We need the visible body of a light toy racing car, with a cabin and four bulges to carry printed wheels. A quadcopter stands upright in it.

Datum: x aft, z up, millimetres, symmetrical about y = 0.
- Frame rim, x/half-breadth: -69/0, -67.5/17, -62/32, -50/43, -32/48.5, -4/50.5, 35/49, 79/49.5, 106/49.3, 119.5/42.5, 125/27, 127/0. Its inner face lies 1.8 inside this line.
- Ledge at z = 40.5. Tabs 0.45 above it reach 4.4 inside the line.
- Frame below: up to z = 46.5 at x = -30; 45 at x = 52.5 and 71.5; 52 at x = 62.
- Lifting hook for a finger, at the frame's stern: 14 wide, its lip reaches 4.8 inside the line at z = 49.3 to 50.5.
- Quadcopter cage: hoop at x = 34 to 37, lower lobes of radius 22.1 about y = ±17.5, z = 65, corner bosses of 5 mm diameter at y = ±34.3, z = 48.2. From the bosses, spokes of 1.7 mm diameter curve up and forward through x = 27 at y = ±29, z = 53.5 and x = 24.8 at y = ±22.6, z = 59.9.
- Its feet reach x = 61 at y = ±17.5, z = 65; its post, 8 x 10, stands at x = 62. Behind the post a fin, 1.5 thick, runs aft to x = 95; its lower edge lies at z = 66 as far as x = 82.
- 100,000 a year, cheap, as light as possible.

Nothing loads this part but handling, so low weight decides: PVC sheet, vacuum formed to a wall of about 0.25 mm and trimmed on a router. The curved surfaces and creases give the thin sheet its stiffness.

A flat flange runs all round, 2.2 mm inside the rim line. That leaves 0.4 mm to the rim, and the tabs cover 2.2 mm of it.

The cage reaches down to z = 42.9. A trough crosses the whole body behind the windscreen, with its floor at z = 44, and a window in that floor lets the two lobes through. The window is 59 mm wide; at its edges the hoop has already risen to z = 46.4, 2.4 mm clear of the floor. Farther out the corner bosses come down to z = 45.7, so the least clearance over the floor is 1.7 mm. A narrower part of the opening, 41 mm wide, runs aft to x = 68.5 round the feet and the post.

The trough's front wall has an edge at x = 25, z = 54. It clears the cage's spokes by about 0.65 mm, more than the 0.4 mm that the flange can shift in the rim. An edge at x = 25.5 would clear them by only about 0.25 mm, so they could rub.

The lifting hook's lip ends at x = 122.2, and at that height the body's tail stands at x = 114.7. The 7.5 mm between them is too little for a child's finger, about 9 mm thick, unless it dents the sheet. Before the plug is made, the tip of the tail must therefore move forward, from x = 116.5 to 112 at the flange, which leaves 12 mm. The model below still lacks this change.

The body's sides lean in by 11 degrees, so the sheet releases from the plug. The four arches are shallow cones with flared sides for the same reason.

The model, in build123d:

```python
"""Car shell."""

import functools
import math
from itertools import accumulate
from build123d import *

SIDES = (-1, 1)
POCKET = [(-69, 0), (-67.5, 17), (-62, 32), (-50, 43), (-32, 48.5), (-4, 50.5), (35, 49), (79, 49.5), (106, 49.3), (119.5, 42.5), (125, 27), (127, 0)]
SHELL_WALL = 0.25  # after forming
FLANGE_Z = 40.5  # underside
FLANGE_INSET = 2.2  # from the frame's rim line, POCKET
BODY_NOSE, BODY_TAIL, BODY_HALF = -58.5, 116.5, 40  # both ends are blunt Vs
BODY_FLANK = [(-50, 31), (-38, 35.5), (-22, 39.3), (-5, 40), (20, 38.5), (50, 38.5), (80, 40), (100, 39.3), (110, 37)]
BODY_LEAN = 11
CORNER_ROUND, SHOULDER_ROUND = 3.5, 1.5
SKIRT = [(-2.2, FLANGE_Z), (-0.5, 41.8), (1, 44.5)]  # the blend from the flange into the body: inset, z
DECK_LINES = (0, 12, 24, 34, 44)
DECK = [(-68, 43, 43, 42, 40.5, 38), (-52, 48.7, 48.6, 48.1, 46, 42.1), (-36, 53.6, 53.8, 54.3, 52.4, 47.4), (-20, 56.5, 56.6, 57.5, 56, 51.4),
        (-4, 58, 58, 58.2, 56.5, 52), (12, 59, 59, 58.5, 56.5, 52), (28, 59.9, 59.9, 59.4, 56.5, 50.7), (44, 60, 60, 59.5, 56.3, 48.8),
        (60, 60.1, 60.1, 59.6, 56.2, 48.1), (76, 60.5, 60.5, 60, 57.5, 49), (92, 60.2, 60.2, 59.9, 57.6, 50.3), (108, 60.6, 60.6, 60.3, 58, 51.5),
        (124, 64, 64, 63.5, 61, 54)]
CABIN_BASE_Z, CABIN_BASE_HALF, CABIN_LEAN = 50, 35, 35
ROOF = [(-36, 50.5, 6), (-22, 57.4, 6), (-8, 63, 5.7), (6, 67, 4.4), (20, 69.2, 3.6), (34, 69.4, 3.6), (48, 68, 3.8), (62, 65.9, 4.1), (76, 63.6, 4.4), (90, 61.2, 4.7), (104, 58.7, 5)]
ROOF_ROUND = 1.5
TROUGH = [(20, 72), (22.5, 57), (25, 54), (28, 44), (48, 44), (52.5, 49), (57.5, 72)]  # the edge at x = 25 keeps clear of the cage's spokes
TROUGH_ROUND = 2
WINDOW_X, WINDOW_HALF, WINDOW_ROUND = (29.5, 54), 29.5, 4
RECESS_X, RECESS_HALF = 68.5, 20.5  # the window runs on aft, round the quadcopter's post and lower feet
ARCHES_X = (-11, 91)
ARCH_R, ARCH_Z, ARCH_Y, ARCH_LEAN, ARCH_ROUND = 13.5, 39.5, 41.5, 10, 1.2
ARCH_DEPTH, ARCH_FLARE = 12, 16


def slope(angle):
    return math.tan(math.radians(angle))


def ring(half, plan):
    """A smooth closed curve through the starboard points in half, bow to stern, and their mirror images; plan spaces them."""
    def both(points):
        return [*points, *((p[0], -p[1], *p[2:]) for p in points[-2:0:-1])]
    spots = both([p[:2] for p in plan])
    runs = [0, *accumulate(math.dist(a, b) for a, b in zip(spots, spots[1:] + spots[:1]))]
    return Wire([Edge.make_spline(both(half), periodic=True, parameters=runs)])


def moved_in(plan, insets):
    """The points of a half plan, each moved square to the outline toward its inside."""
    curve = ring([(p[0], p[1], 0) for p in plan], plan).edge()
    points = [Vector(p[0], p[1]) for p in plan]
    return [tuple(p + curve.tangent_at(p).cross(Vector(0, 0, inset)))[:2] for p, inset in zip(points, insets)]


def outline(plan, inset, z):
    return ring([(x, y, z) for x, y in moved_in(plan, [inset] * len(plan))], plan)


def wheel_arch(x, side, wall):
    """The bulge on which a wheel is printed."""
    face = Plane((x, side * ARCH_Y, ARCH_Z), x_dir=(side, 0, 0), z_dir=(0, side, slope(ARCH_LEAN))).offset(-wall)
    arch = Solid.make_cone(ARCH_R - wall, ARCH_R - wall + ARCH_DEPTH * slope(ARCH_FLARE), ARCH_DEPTH, Plane(face.origin, x_dir=face.y_dir, z_dir=-face.z_dir))
    return arch.fillet(ARCH_ROUND - wall, [arch.edges().filter_by(GeomType.CIRCLE).sort_by(SortBy.RADIUS)[0]])


def under(curves, floor):
    """What lies between a surface lofted through the cross curves and a floor."""
    sections = []
    for curve in curves:
        a, b = curve @ 0, curve @ 1
        corners = [b, Vector(b.X, b.Y, floor), Vector(a.X, a.Y, floor), a]
        sections.append(Wire([curve, *(Edge.make_line(p, q) for p, q in zip(corners, corners[1:]))]))
    return Solid.make_loft(sections)


def body_plan(inset, z, radius):
    """The body's outline at that height, drawn in by inset."""
    middle, along = (BODY_NOSE + BODY_TAIL) / 2, 1 - 2 * inset / (BODY_TAIL - BODY_NOSE)
    flank = [(middle + (x - middle) * along, y * (1 - inset / BODY_HALF)) for x, y in BODY_FLANK]
    with BuildSketch(Plane.XY.offset(z)) as plan:
        with BuildLine():
            Line((BODY_NOSE + inset, 0), flank[0])
            Spline(*flank)
            Line(flank[-1], (BODY_TAIL - inset, 0))
            mirror(about=Plane.XZ)
        make_face()
        fillet(plan.vertices(), radius)
    return plan.sketch.wire()


@functools.cache
def car_body(wall):
    """The car's form as a full solid, wall inside its outer skin, cut off level near the flange."""
    floor, top = FLANGE_Z - 2 - wall, 74
    lines = [*(-y for y in DECK_LINES[:0:-1]), *DECK_LINES]
    deck = under([Edge.make_spline([(x, y, z - wall) for y, z in zip(lines, [*heights[:0:-1], *heights])]) for x, *heights in DECK], 30)
    walls = Solid.make_loft([body_plan(wall + (z - FLANGE_Z) * slope(BODY_LEAN), z, CORNER_ROUND - wall) for z in (floor, top - 8)], ruled=True)
    skirt = Solid.make_loft([body_plan(inset + wall, z - wall, CORNER_ROUND - inset - wall) for inset, z in SKIRT])
    body = (walls & deck).solid()
    body = body.fillet(SHOULDER_ROUND - wall, body.faces().sort_by(Axis.Z)[-1].edges())
    reach = CABIN_BASE_HALF + 2
    roof = under([Edge.make_three_point_arc((x, -reach, z - fall - wall), (x, 0, z - wall), (x, reach, z - fall - wall)) for x, z, fall in ROOF], 40)
    half = CABIN_BASE_HALF - wall / math.cos(math.radians(CABIN_LEAN))
    with BuildPart() as cabin:
        with BuildSketch(Plane.YZ.offset(ROOF[0][0] + 2)):
            with Locations((0, CABIN_BASE_Z)):
                Trapezoid(2 * half, top - CABIN_BASE_Z, 90 - CABIN_LEAN, align=(Align.CENTER, Align.MIN))
        extrude(amount=ROOF[-1][0] - ROOF[0][0] - 4)
        add(roof, mode=Mode.INTERSECT)
        glass = cabin.faces().sort_by(SortBy.AREA).filter_by(GeomType.PLANE, reverse=True)[-1]
        fillet([e for e in glass.edges() if abs(e.center().Y) > 10], ROOF_ROUND - wall)
    with BuildSketch(Plane.XZ) as trough:
        Polygon(*TROUGH, align=None)
        fillet([v for v in trough.vertices() if v.Y < TROUGH[0][1]], TROUGH_ROUND)
        if wall:
            offset(amount=wall)
    arches = [wheel_arch(x, side, wall) for x in ARCHES_X for side in SIDES]
    with BuildPart() as car:
        add([body, skirt, cabin.part, *arches])
        extrude(trough.sketch, 50, both=True, mode=Mode.SUBTRACT)
        split(bisect_by=Plane.XY.offset(FLANGE_Z - 1 if wall else FLANGE_Z + SHELL_WALL / 2))
    return car.part


@functools.cache
def make_car_shell():
    flange = Face(outline(POCKET, FLANGE_INSET, FLANGE_Z))
    outside, inside = car_body(0), car_body(SHELL_WALL)
    with BuildPart() as shell:
        extrude(flange, SHELL_WALL, dir=(0, 0, 1))
        add(outside)
        add(inside, mode=Mode.SUBTRACT)
        with BuildSketch(Plane.XY.offset(FLANGE_Z + 1)):
            with Locations((WINDOW_X[0], 0)):
                for end, half in ((WINDOW_X[1], WINDOW_HALF), (RECESS_X, RECESS_HALF)):
                    RectangleRounded(end - WINDOW_X[0], 2 * half, WINDOW_ROUND, align=(Align.MIN, Align.CENTER))
        extrude(amount=30, mode=Mode.SUBTRACT)
    return shell.part


result = make_car_shell()
```
